Turn a coolant line through 90 degrees in little space. Take the crossing of the two axes as the datum. On the inlet axis an 18 mm stem with an 11 mm bore arrives, its end 11 mm from the datum. On the outlet axis sits a port fitting with a 16 mm stem and a 9 mm bore, its end 7 mm from the datum. From 16 mm outward that fitting has a hexagon, 24 mm across flats, and an ordinary open spanner must be able to slide onto it with its jaws overhanging towards this part. Pressure is 6.9 bar, and a coupling is pushed on along the outlet axis with 70 N. We need 2,000 a year.

A bent tube needs a radius that this space doesn't give, so the corner is solid: a copper forging with both legs in one plane, bored on the lathe from each end.

The outlet leg is 21 mm across, narrower than the 24 mm hexagon, so the spanner's jaws pass over it. It ends 15.5 mm from the datum, leaving 0.5 mm before the hexagon to feed brazing filler. The inlet leg and the ball at the corner are 25 mm across.

The sockets are 18.1 mm by 8 mm deep and 16.1 mm by 8.5 mm deep. Their floors stop the stems 11 and 7 mm from the datum. The thinnest socket wall is 2.4 mm. The 11 mm inlet bore runs 4.5 mm past the corner, so the 9 mm outlet bore opens into it over its full width.

The model, in CadQuery:

```python
"""Elbow."""

from math import radians, tan
import cadquery as cq

GAP = 0.1  # capillary play of a brazed seat, on the diameter
FEED_GAP = 0.5  # between a socket's mouth and the hexagon over it, for the filler
LEAD = 0.2
POINT = 140  # angle of a drill's point
ARM_REACH = 25
ADAPTER_STEM_D = 18
ELBOW_D, ELBOW_LEG, ELBOW_ROUND = 25, 19, 2.5
ELBOW_DEPTH, ELBOW_BORE, ELBOW_PAST = 8, 11, 4.5  # socket, bore, and the bore's run past the corner
ELBOW_SEAT = 7  # from the inlet axis to the floor of the port fitting's socket
OUTLET_D, OUTLET_BLEND = 21, 2  # the leg that takes the port fitting
PORT_STEM_D = 16
PORT_STEM_L = 9
PORT_BORE = 9
OUTLET_L = ELBOW_SEAT + PORT_STEM_L - FEED_GAP


def side_hole(d, start=0):
    """A hole that begins at start from the z axis, and runs out toward +x."""
    return cq.Workplane("YZ").workplane(offset=start).circle(d / 2).extrude(ARM_REACH)


def elbow_outside():
    """The corner is at the origin, the inlet toward -z and the outlet toward +x."""
    corner = cq.Workplane("XY").sphere(ELBOW_D / 2).rotate((0, 0, 0), (0, 0, 1), 180)
    outlet = cq.Workplane("YZ").circle(OUTLET_D / 2).extrude(OUTLET_L)
    return (
        cq.Workplane("XY", origin=(0, 0, -ELBOW_LEG))
        .circle(ELBOW_D / 2)
        .extrude(ELBOW_LEG)
        .union(corner)
        .union(outlet)
        # the seam between the outlet and the rounded corner
        .edges(cq.selectors.BoxSelector((6, -11, -11), (13, 11, 11), boundingbox=True))
        .fillet(OUTLET_BLEND)
    )


# socket, bore and the cone that the drill leaves
inlet = (
    cq.Workplane("XZ")
    .polyline([
        (0, -ELBOW_LEG),
        ((ADAPTER_STEM_D + GAP) / 2, -ELBOW_LEG),
        ((ADAPTER_STEM_D + GAP) / 2, ELBOW_DEPTH - ELBOW_LEG),
        (ELBOW_BORE / 2, ELBOW_DEPTH - ELBOW_LEG),
        (ELBOW_BORE / 2, ELBOW_PAST),
        (0, ELBOW_PAST + ELBOW_BORE / 2 / tan(radians(POINT / 2))),
    ])
    .close()
    .revolve(360, (0, 0, 0), (0, 1, 0))
)

part = (
    elbow_outside()
    .faces("<Z").edges().fillet(ELBOW_ROUND)
    .cut(inlet)
    .cut(side_hole(PORT_BORE))
    .cut(side_hole(PORT_STEM_D + GAP, ELBOW_SEAT))
)
part = part.faces(">X").edges(cq.selectors.RadiusNthSelector(0)).chamfer(LEAD)
part = part.faces("<Z").edges(cq.selectors.RadiusNthSelector(0)).chamfer(LEAD)

result = part
```
